Two installers lower a 40 kg battery module onto another, up to 6 mm off its place, and this part on the lower module must steer it by a well in its underside, 65 x 85 mm with 5 mm corners and 30 mm deep; the weight stays in their hands. The connector halves touch 18 mm before the module seats, and by then it may be about 1 mm off centre each way. The part rests on the socket's flange, 54 x 72 mm and 5.1 mm above the face where the modules meet, with 6 mm screw shoulders on 42 x 60 mm; it must leave room for a 36 x 61 mm foam ring in the middle and for the plug's flange above 25 mm, which is open only for 14 mm in the middle of each side, from 21.5 and 30.5 mm off centre outward. It is exposed in garages and yards, at 30,000 a year.

Steering has to begin well before the connector halves meet, so four tall horns stand round the socket, one for each wall of the well. Horns and base are one piece of 1.9 mm mild steel, blanked, bent up and zinc plated. A hard knock bends such a horn rather than breaking it.

- The upright parts measure 64 x 84 mm over their outer faces and leave 0.5 mm of play a side.
- Above a knee the tips lean in by 40 degrees. They catch a miss of 7.8 mm, against 6 asked.
- The tips reach 26.4 mm above the meeting face. With 18 mm still to go, the module is at most 0.9 mm off at the knee, plus 0.2 mm in the screw holes.
- The horns are 20 mm wide and taper to 4 mm at the tip, which enters the 14 mm openings in the plug's flange.
- The base has a 36.6 x 61.6 mm window round the foam ring, and 6.4 mm holes that fit the screw shoulders closely.

CAD program (FreeCAD, mm):

```python
"""Socket guide. Four steel horns stand over the socket and lead the next tier in by its well before the housings meet.

z = 0 is the underside of the base, 5.1 mm above the face where the modules meet.
"""

from math import cos, radians, sin, tan

import FreeCAD as App
import Part
from FreeCAD import Vector


def corners(length, width):
    return [(i * length / 2, j * width / 2) for j in (-1, 1) for i in (-1, 1)]


WELL_SIZE = (65, 85)
FLANGE_SIZE = (54, 72)
FLANGE_SCREWS = corners(42, 60)
SHROUD_SIZE = (33, 58)
SHROUD_R = 10
GUIDE_T, GUIDE_PLAY = 1.9, 0.5
HORN_W = 20
HORN_TIP_W = 4
HORN_KNEE = 12.3
HORN_L = 11
HORN_ANGLE = 40
SHOULDER_D = 6


def grown(size, by):
    return size[0] + 2 * by, size[1] + 2 * by


def rounded(length, width, radius, thickness):
    """A block centred on the origin, with round upright edges."""
    box = Part.makeBox(length, width, thickness, Vector(-length / 2, -width / 2, 0))
    return box.makeFillet(radius, [e for e in box.Edges if e.BoundBox.ZLength > thickness / 2])


def flat(size, radius, thickness, holes=(), d=0, window=None):
    """A flat rectangle with round corners, holes, and a window (length, width, radius)."""
    piece = rounded(*size, radius, thickness)
    for x, y in holes:
        piece = piece.cut(Part.makeCylinder(d / 2, thickness, Vector(x, y, 0)))
    if window:
        piece = piece.cut(rounded(*window, thickness))
    return piece


def shroud(by):
    return *grown(SHROUD_SIZE, by), SHROUD_R + by


HORNS = [(90 * k, WELL_SIZE[k % 2] / 2 - GUIDE_PLAY - GUIDE_T / 2) for k in range(4)]
GUIDE_HOLE, GUIDE_WINDOW = SHOULDER_D + 0.4, shroud(1.8)


def polar(radius, angle):
    return Vector(radius * cos(radians(angle)), 0, radius * sin(radians(angle)))


def horn(x):
    way, out = polar(1, 90 + HORN_ANGLE), polar(1, HORN_ANGLE)
    knee, root = Vector(x, 0, HORN_KNEE), x - 3 * GUIDE_T
    bend = 1.5 * GUIDE_T  # radius at mid thickness
    low = Vector(x - bend, 0, GUIDE_T / 2 + bend)
    high = Vector(x - bend, 0, HORN_KNEE - bend * tan(radians(HORN_ANGLE / 2)))

    def side(r):
        """One face of the bent strip, with radius r in both bends."""
        start = Vector(root, 0, low.z - r)
        end = knee + way * HORN_L + out * (r - bend)
        a, b = low + polar(r, -90), low + polar(r, 0)
        c, d = high + polar(r, 0), high + polar(r, HORN_ANGLE)
        edges = [
            Part.LineSegment(start, a).toShape(),
            Part.Arc(a, low + polar(r, -45), b).toShape(),
            Part.LineSegment(b, c).toShape(),
            Part.Arc(c, high + polar(r, HORN_ANGLE / 2), d).toShape(),
            Part.LineSegment(d, end).toShape(),
        ]
        return start, end, edges

    start_1, end_1, outer = side(bend + GUIDE_T / 2)
    start_2, end_2, inner = side(bend - GUIDE_T / 2)
    tip = Part.LineSegment(end_1, end_2).toShape()
    foot = Part.LineSegment(start_2, start_1).toShape()
    profile = Part.Face(Part.Wire(outer + [tip] + inner[::-1] + [foot]))
    arm = profile.extrude(Vector(0, HORN_W, 0))
    arm.translate(Vector(0, -HORN_W / 2, 0))

    # the horn narrows to its tip
    for j in (-1, 1):
        points = [
            knee + way * u + Vector(0, j * v, 0) - out * GUIDE_T
            for u, v in ((GUIDE_T, HORN_W / 2), (HORN_L, HORN_TIP_W / 2), (HORN_L, HORN_W / 2))
        ]
        corner = Part.Face(Part.makePolygon(points + points[:1]))
        arm = arm.cut(corner.extrude(out * (2 * GUIDE_T)))
    return arm


horns = [horn(x).rotated(Vector(0, 0, 0), Vector(0, 0, 1), angle) for angle, x in HORNS]
guide = flat(FLANGE_SIZE, 4, GUIDE_T, FLANGE_SCREWS, GUIDE_HOLE, GUIDE_WINDOW)
guide = guide.multiFuse(horns).removeSplitter()

result = guide
Part.show(result)
```
